On the free side of a small robot's hinge, a frame's cheek turns beside a servo, and this part keeps the two apart. Measured from the end face of the servo's boss, which is 9.8 mm across, the cheek's inner face is 2.1 mm away; a fixed bush of 7.8 mm diameter stands on that boss and passes through the cheek on the hinge axis. The cheek is ABS with a round end of 11.4 mm radius, and a cable plug passes 11.7 mm from the axis. The joint swings up to 90° without lubrication, and takes about 8 N sideways when the robot lies on its side. The yearly need is 20,000.

A dry, slow joint between two plastics needs a slippery third one, so the washer is acetal. It is a plain ring that drops out of a simple mould; at this volume that is cheaper than turning.

Its thickness is 1.9 mm in a 2.1 mm gap, so it fills the space but cannot jam the hinge. The 8.1 mm bore runs free on the 7.8 mm bush. An outside diameter of 16 mm spreads the side load over some 150 mm² of the cheek and stays 3.7 mm clear of the plug.

On the servo's side only the ring between bore and boss bears, about 24 mm². There 8 N gives 0.3 MPa, which is little for acetal.

The model, in build123d:

```python
"""Idler washer. z runs along the hinge axis from the servo's middle toward the cheek; the boss ends at z = 19."""

from build123d import *

CENTRE_HOLE = 8
CROWN_Z = 19
HORN_Z = 21


def discs(points, d):
    with BuildSketch() as sketch:
        with Locations(*points):
            Circle(d / 2)
    return sketch.sketch


def prism(sketch, z0, z1, draft=0, on=Plane.XY):
    """The sketch, true to size at z0 above the plane, drawn out to z1 and narrowing by the draft."""
    solids = [Solid.extrude(face, (0, 0, abs(z1 - z0))) for face in sketch.faces()]
    if draft:
        solids = [s.draft([f for f in s.faces() if abs(f.normal_at().Z) < 0.5], Plane.XY, draft) for s in solids]
    return Part() + ([(s if z1 > z0 else s.mirror(Plane.XY)).moved(on.location * Pos(0, 0, z0)) for s in solids])


def pad(sketch, z0, z1, draft=0, on=Plane.XY):
    add(prism(sketch, z0, z1, draft, on).solids())


def pocket(sketch, z0, z1, draft=0, on=Plane.XY):
    add(prism(sketch, z0, z1, draft, on).solids(), mode=Mode.SUBTRACT)


with BuildPart() as washer:
    pad(discs([(0, 0)], 16), CROWN_Z + 0.05, HORN_Z - 0.05)
    pocket(discs([(0, 0)], CENTRE_HOLE + 0.1), CROWN_Z, HORN_Z)

result = washer.part
```
